- Joins two neighbouring solar cells in series, from the front of one to the back of the next. Twelve such wires share 8.73 A.
- Datum: the middle of the gap between the cells, in their mid-plane. The cells are 0.16 mm thick and 105 mm long, and their facing edges lie at ±0.4 mm.
- Both cells give and take current along their whole length.
- The next joint's wire runs on the same line and steps through the next gap, 105.8 mm away.
- There is 0.42 mm between a cell's front face and the glass, filled with clear film.
- Copper and joints in the whole module may lose 20 W. Anything on the front shades a cell 210 mm wide.
- Sealed in film, -40 to +85 °C, 25 years.
- 648 million a year, 1,296 in each module.

Each wire carries 8.73 / 12 = 0.73 A, and it has to change faces inside a 0.8 mm gap.

I use round copper wire, 0.3 mm thick, tinned for soldering, cut and stepped from the spool. Twelve of them shade 3.6 mm of a 210 mm cell, or 1.7%. A leg has 25 mΩ and collects its current evenly along the cell, so it loses 0.73² x 0.025 / 3 = 4.4 mW. That is about 11 W for the two legs of all 1,296 wires. The wire also leaves 0.12 mm of film between itself and the glass.

The step rises 0.46 mm, which is one cell plus one wire, so each leg lies flat on its face. At 60°, with a 0.35 mm centre-line radius, the bends take 0.67 mm of the gap and begin just clear of the cell edges.

Each leg ends 103 mm from the middle, 2.4 mm short of the cell's far edge. If it ran over that edge, it could touch the next joint's wire and short the cell.

The model, in CadQuery:

```python
"""Link wire."""

from math import cos, radians, sin, tan
import cadquery as cq

CELL_T = 0.16
WIRE_D, WIRE_BEND_R, WIRE_ANGLE = 0.3, 0.35, 60
WIRE_ON_CELL = 103
WIRE_RISE = CELL_T + WIRE_D
front_leg = WIRE_ON_CELL

z = WIRE_RISE / 2
y = z / tan(radians(WIRE_ANGLE))

# Distance from each corner of the path to the ends of its bend
bend = WIRE_BEND_R * tan(radians(WIRE_ANGLE / 2))
bend_y = bend * cos(radians(WIRE_ANGLE))
bend_z = bend * sin(radians(WIRE_ANGLE))

path = (
    cq.Workplane("YZ")
    .moveTo(-front_leg, -z)
    .lineTo(-y - bend, -z)
    .tangentArcPoint((-y + bend_y, -z + bend_z), relative=False)
    .lineTo(y - bend_y, z - bend_z)
    .tangentArcPoint((y + bend, z), relative=False)
    .lineTo(WIRE_ON_CELL, z)
    .wire()
)

wire = (
    cq.Workplane("XZ", origin=(0, -front_leg, -z))
    .circle(WIRE_D / 2)
    .sweep(path)
)

result = wire
```
